Tank and batteries of a spraying drone hang between four leaning legs. Each leg needs a fitting that takes their weight and also holds the end of a level brace.

Datum: a point on the leg's axis; X level and outboard, Z up, Y fore and aft; mm.
- Leg: 20 tube, leaning 21°, its foot outboard. The fitting is slid on and fixed at the right height; the leg must not be drilled here.
- Tray: its top is at z −9, and its outer edge at x −16. An M5 screw goes down at x −48, y 0, through fitting and tray into the tank.
- Brace: 20 tube along Y, axis at x −27, z 4, ending 13 beyond the leg's axis. A screw keeps it in place, through a 3.2 hole in its upper wall at y 0.
- A battery stop begins at x −61.
- Load: 160 N down at the M5 screw (full tank, 4 g landing).
- Chemical drift. 800 a year.

Three directions meet here: a leaning leg, a level brace and a level tray. One block milled from 6061-T6 holds them at fixed angles; a welded or bent part would need setting. At 800 a year a casting tool is hard to repay.

The collar is 26 mm across, with a 20.1 mm bore. A saw slit and one M3 screw in an ear pinch it on the leg, so height can be set and the tube stays whole. Grip rests on friction, and must be proved by a pull test.

The brace's bore is also 20.1 mm, and 3.7 mm of metal stays between the two. An M3 screw from above holds the brace.

The foot is 5 mm thick and 26 mm wide, and reaches to x = −56. From the screw to the brace boss is 11 mm, so 160 × 11 / 108 mm³ = 16 MPa. The weaker place is under the brace's bore, 2.95 mm thick and 21 mm from the screw. Even if the ring above it carried nothing, that makes 160 × 21 / 37.7 mm³ = 89 MPa, a third of the alloy's yield of 276 MPa. Inside corners have 3.2 mm fillets, and the screw hole is 5.5 mm.

The part in CadQuery (millimetres):

```python
"""Leg clamp, in the leg's frame: the origin is the brief's, but Z runs up the leg's axis, 21 degrees from upright."""

import math
import cadquery as cq

LEG_TUBE_D = 20
TUBE_PLAY = 0.1
M3_CLEAR = 3.4
M5_CLEAR = 5.5
SLIT, SLIT_SAW_D, SLIT_PAST = 1.2, 40, 2  # the saw passes this far into the bore
EAR_H = 12
LEG_LEAN = 21
SMALL_EAR_OUT, SMALL_EAR_SCREW = 21, 16.8
CLAMP_R = 13
CLAMP_FOOT = (-56, -9)
CLAMP_FOOT_T = 5
CLAMP_SCREW_X = -48
CLAMP_FILLET = 3.2
BRACE_AT = (-27, 4)
LEAN = math.radians(LEG_LEAN)
LEG_BORE = LEG_TUBE_D + TUBE_PLAY
LEG_SAW_X = (LEG_TUBE_D + SLIT_SAW_D) / 2 - SLIT_PAST
Y = cq.Vector(0, 1, 0)
Z = cq.Vector(0, 0, 1)


def rod(at, along, d, length):
    return cq.Workplane(cq.Plane(origin=at, normal=along)).circle(d / 2).extrude(length)


def pinch(at, along):
    """Clearance in the ear under the screw's head, thread in the ear beyond the slit."""
    return rod(at, along, 3, EAR_H).union(rod(at, along, M3_CLEAR, EAR_H / 2))


def leaning(x, z):
    """A level and upright offset, in the frame of a leg."""
    return x * math.cos(LEAN) + z * math.sin(LEAN), z * math.cos(LEAN) - x * math.sin(LEAN)


def clamp_side():
    """From the side: the collar round the leg, the boss for the side brace, and the foot that carries tray and tank."""
    (toe, sole), (brace_x, brace_z) = CLAMP_FOOT, BRACE_AT
    x, z = leaning(*BRACE_AT)
    foot_top = sole + CLAMP_FOOT_T
    sole_end = (-CLAMP_R - sole * math.sin(LEAN)) / math.cos(LEAN)  # where the sole meets the collar
    boss_start = x + math.sqrt(CLAMP_R**2 - (CLAMP_R - z) ** 2)
    boss_end = brace_x - math.sqrt(CLAMP_R**2 - (brace_z - foot_top) ** 2)
    return (
        cq.Workplane("XZ")
        .moveTo(*leaning(toe, sole))
        .lineTo(*leaning(sole_end, sole))
        .lineTo(-CLAMP_R, -CLAMP_R)
        .lineTo(SMALL_EAR_OUT, -CLAMP_R)
        .lineTo(SMALL_EAR_OUT, CLAMP_R)
        .lineTo(boss_start, CLAMP_R)
        .threePointArc((x, z + CLAMP_R), leaning(boss_end, foot_top))
        .lineTo(*leaning(toe, foot_top))
        .close()
        .extrude(CLAMP_R, both=True)
        # the three inner corners
        .edges("|Y")
        .filter(lambda e: toe + CLAMP_R < e.Center().x < 0 and e.Center().z > -CLAMP_R / 2)
        .fillet(CLAMP_FILLET)
    )


plan = (
    cq.Workplane("XY")
    .circle(CLAMP_R)
    .extrude(4 * CLAMP_R, both=True)
    .union(cq.Workplane("XY").box(SMALL_EAR_OUT, EAR_H, 8 * CLAMP_R, centered=(False, True, True)))
    .union(
        cq.Workplane("XY", origin=(2 * CLAMP_FOOT[0], 0, 0))
        .box(-2 * CLAMP_FOOT[0], 2 * CLAMP_R, 8 * CLAMP_R, centered=(False, True, True))
    )
    .edges("|Z")
    .filter(lambda e: 1 < e.Center().x < CLAMP_R)
    .fillet(CLAMP_FILLET)
)

x, z = leaning(*BRACE_AT)
(u, w), (du, dw) = leaning(CLAMP_SCREW_X, CLAMP_FOOT[1]), leaning(0, 1)

# What a slitting saw takes while its centre runs along the leg.
saw_cut = (
    cq.Workplane("XZ")
    .center(LEG_SAW_X, 0)
    .slot2D(3 * SLIT_SAW_D, SLIT_SAW_D, 90)
    .extrude(SLIT / 2, both=True)
)

result = (
    clamp_side()
    .intersect(plan)
    .cut(rod((0, 0, -2 * CLAMP_R), Z, LEG_BORE, 4 * CLAMP_R))
    .cut(rod((x, -CLAMP_R, z), Y, LEG_BORE, 2 * CLAMP_R))
    .cut(saw_cut)
    .cut(pinch((SMALL_EAR_SCREW, EAR_H / 2, 0), -Y))
    .cut(rod((x, 0, z + CLAMP_R), -Z, 3, CLAMP_R))
    .cut(rod((u, 0, w), (du, 0, dw), M5_CLEAR, CLAMP_FOOT_T + 1))
)
```
